Dirty water and air leave a suction funnel at the back of a brush head and must reach a hose stub on top of it. This duct makes the link inside the head.

Datum: front face of the head's rear wall (distances run forward); heights from the tip of a grit deflector underneath.
- Funnel: lies behind the rear wall, 96 mm wide at its top edge, which is 20.6 mm up. The wall's opening into it is cut to the duct's bore.
- Hose stub: upright tube, 38 mm outside, 35 mm bore, axis 103 mm forward and 10 mm left of the funnel's middle.
- A fixed plate 128 mm forward closes the far end.
- Headroom: the beam's underside is 27.6 mm up.
- Flow: about 34 l/s; at least 15 m/s, so that no water drops out.
- Suction: up to 10 kPa.
- Detergent and grit; 300 a year.

A round tube to match the 38 mm stub won't pass under 27.6 mm of headroom, so the duct is flat: 60 × 20 mm rectangular tube with a 1.5 mm wall. Inside it is 57 × 17 mm, or 969 mm², against the stub's 962 mm². The air therefore keeps its speed from duct to hose, at 0.034 / 0.00097 = 35 m/s.

Stock tube in 304 needs one saw cut to 128 mm and one hole. The plate at the far end closes it, so it needs no cap. The 35 mm hole in the top lies 103 mm from the rear wall and matches the stub's bore. The flat top is 54 mm wide, which leaves the 38 mm stub a level seat for its weld.

Suction of 10 kPa bends the wide wall by only 0.01 × 57² / (2 × 1.5²) = 7 MPa.

The model, in FreeCAD:

```python
"""Duct. From the rear wall, at z = 0, forward to the fixed plate that shuts its far end.
y is up from the duct's middle, which lies 11.6 mm above the deflector's tip; the stub's axis is at x = 0."""

import FreeCAD as App
import Part
from FreeCAD import Vector

HOSE_BORE = 38
HEAD_DEEP = 245
SKIN_T = 2
BEAM_Y = 138
PLENUM_W = 54
DUCT = (60, 20)
DUCT_WALL = 1.5
REAR_Y = HEAD_DEEP - SKIN_T
PLENUM_Y = (BEAM_Y - PLENUM_W / 2, BEAM_Y + PLENUM_W / 2)


def holes(plane, points, d, reach=8):
    """Cutters for holes through a wall that lies within reach of a plane."""
    normal = plane.Rotation.multVec(Vector(0, 0, 1))
    return [Part.makeCylinder(d / 2, 2 * reach, plane.multVec(Vector(*p, -reach)), normal) for p in points]


def across(y):
    """The level plane at height y, with x and z as its axes."""
    return App.Placement(Vector(0, y, 0), App.Rotation(Vector(1, 0, 0), 90))


def rounded_bar(width, height, radius, length):
    """A bar along z from z = 0, centred on the axis, with its long edges rounded."""
    bar = Part.makeBox(width, height, length, Vector(-width / 2, -height / 2, 0))
    return bar.makeFillet(radius, [e for e in bar.Edges if e.BoundBox.ZLength > length / 2])


DUCT_L = REAR_Y - SKIN_T - PLENUM_Y[0] - SKIN_T
DUCT_PORT = REAR_Y - SKIN_T - BEAM_Y
STUB_WALL = 1.5

duct = rounded_bar(*DUCT, 2 * DUCT_WALL, DUCT_L)
duct = duct.cut(rounded_bar(*[size - 2 * DUCT_WALL for size in DUCT], DUCT_WALL, DUCT_L))
duct = duct.cut(holes(across(DUCT[1] / 2), [(0, DUCT_PORT)], HOSE_BORE - 2 * STUB_WALL))

result = duct
Part.show(result)
```
